Each track motor of our orchard crawler hangs in a bay at the tail that is open below. Cover it against stones and stubble, from the tail to at least the motor's lowest line, but so that a mechanic can lower the motor out.

Datum is the lower edge of the hull's rear wall, on its outer face. The wall is 3 mm steel and free for 50 mm upward. The motor's lowest line is 109 ahead of the datum and 7 below it. The bay is 279 wide, between two fixed plates. Don't hang more than 40 below the datum. The machine also reverses over clods. Count on 300 N upward at the front edge of the cover. 600 a year.

The cover has to come away for the motor, so it is screwed to the rear wall alone, with three M6 screws in a row, and reaches forward as a free tongue. That makes it a bent strip of 3 mm S235, with no frame.

It is 272 mm wide, about 3 mm clear of the plates on each side. The floor ends 138 mm ahead of the wall, 29 past the motor's lowest line, and lies 20 below the wall's edge. That leaves 10 mm under the motor.

With 300 N at the front edge, 141 mm from the flange's outer face, the strip sees 42 N m on 419 mm³, or 101 MPa, and bends about 3 mm, so it doesn't reach the motor. At the tail the corner is cut off by two bends of 45 degrees, so that in reverse it rides up on a clod instead of digging in.

The model, in CadQuery:

```python
"""Skid plate. Closes a motor's bay from below; it is screwed on the rear wall, so that the motor can be lowered out.
x points aft and z up. The datum, the lower edge of the wall's outer face, lies at x = 938.04 and z = 285; y = 0 is the middle of the plate."""

import math
import cadquery as cq

SKIN = 1.9
SHEET = 3.04
STOUT = 4.76
BEND_R = {SKIN: 2, SHEET: 3, STOUT: 6}
CLEAR = {4: 4.5, 5: 5.5, 6: 6.6, 8: 9, 10: 11, 12: 13.5, 16: 17.5, 20: 21}
STERN_X = 935
STERN_Z = 285
DRIVE_PLATE_Z = (265, 480)
SKID_X = 800
SKID_W = 272
SKID_SCREWS = (-70, 0, 70)
SKID_SCREW_Z = STERN_Z + 13


def tan(degrees):
    return math.tan(math.radians(degrees))


def edges_at(*points):
    """Selects the bend edges whose middles lie at the points (x, z)."""
    first, second = (cq.selectors.NearestToPointSelector((x, 0, z)) for x, z in points)
    return first + second


x, z = STERN_X + 2 * SHEET, DRIVE_PLATE_Z[0]
top = SKID_SCREW_Z + 11
miter = SHEET * tan(45 / 2)
outer = [(x - 16, z), (x, z + 16)]
inner = [(x - SHEET, z + 16 + miter), (x - 16 - miter, z + SHEET)]

skid = (
    cq.Workplane("XZ")
    .polyline([(SKID_X, z), *outer, (x, top), (x - SHEET, top), *inner, (SKID_X, z + SHEET)])
    .close()
    .extrude(SKID_W / 2, both=True)
    .edges(edges_at(*outer))
    .fillet(BEND_R[SHEET] + SHEET)
    .edges(edges_at(*inner))
    .fillet(BEND_R[SHEET])
)

screw_holes = (
    cq.Workplane("YZ", origin=(x, 0, 0))
    .pushPoints([(y, SKID_SCREW_Z) for y in SKID_SCREWS])
    .circle(CLEAR[6] / 2)
    .extrude(5, both=True)
)

result = skid.cut(screw_holes)
```
